The RF coil of a plasma source is bent from soft copper wire. If its turns shift, its inductance changes and the source goes out of tune. This part keeps them in place.

- The coil has 7.5 turns of 1.6 mm wire at a pitch of 2.4 mm, on a mean radius of 16.75 mm. Eight passes of wire cross its top, centred on the coil's middle.
- A quartz tube 31 mm in diameter slides through the coil and must not be touched.
- Earthed steel lies 11 mm in front of the coil's middle (16 mm within 19 mm of the axis, from where it slopes to the 11 mm at 22.5 mm) and 13.5 mm behind it. 
- The coil carries 13.56 MHz, and close to 1 kV peak when the plasma strikes.
- The wire may reach about 190 °C, by an estimate still to be tested.
- The part goes on after the coil is bent and silvered, and stays on. 300 are needed a year.

This is a straight bar with eight slots, pressed onto the top of the finished coil from outside and glued. The slots are 2.4 mm apart, so they set the pitch of every turn at once.

PEEK insulates well at radio frequency and withstands about 250 °C, above the wire's estimated 190 °C. The bar is milled from strip, which needs no mould for 300 a year.

Each slot is 1.65 mm wide, 0.05 mm more than the wire, and has a round bottom. The teeth end 0.8 mm below the wire's middle, level with the inside of the coil. They hold the wire over its full thickness and still stay 0.45 mm clear of the quartz tube.

The bar is 21 mm long, with 1.3 mm outside the last slots. Its ends stay about 1.6 mm from the earthed steel in front and 3 mm from that behind, so the voltage finds no bridge. Above the slots, a 3.4 mm back keeps it straight.

The part in OpenSCAD (millimetres):

```openscad
// Coil comb, lying on its side: x runs along the coil from the coil's middle,
// y points away from the coil's axis, and y = 0 is 18.45 from that axis.

$fn = 96;

EDGE = 0.4;
COIL_WIRE = 1.6;
COIL_PITCH = 2.4;
COIL_TURNS = 7.5;
COMB_L = 21;  // it keeps the pitch, and so the tuning
COMB_H = 5;
COMB_T = 3;
COMB_SLOT = COIL_WIRE + 0.05;
COMB_TOOTH = 0.8;  // tooth: from the wire's middle to the tip
COMB_SEATS = [for (k = [0 : floor(COIL_TURNS)])
    [(k - floor(COIL_TURNS) / 2) * COIL_PITCH, COMB_TOOTH - COMB_H / 2]];
eps = 0.1;

module slot() {
    circle(d = COMB_SLOT);
    translate([-COMB_SLOT / 2, -COMB_TOOTH - eps])
        square([COMB_SLOT, COMB_TOOTH + eps]);
}

module comb() {
    linear_extrude(COMB_T)
        difference() {
            offset(r = EDGE)
                square([COMB_L - 2 * EDGE, COMB_H - 2 * EDGE], center = true);
            for (seat = COMB_SEATS)  // a slot for each turn
                translate(seat) slot();
        }
}

comb();
```
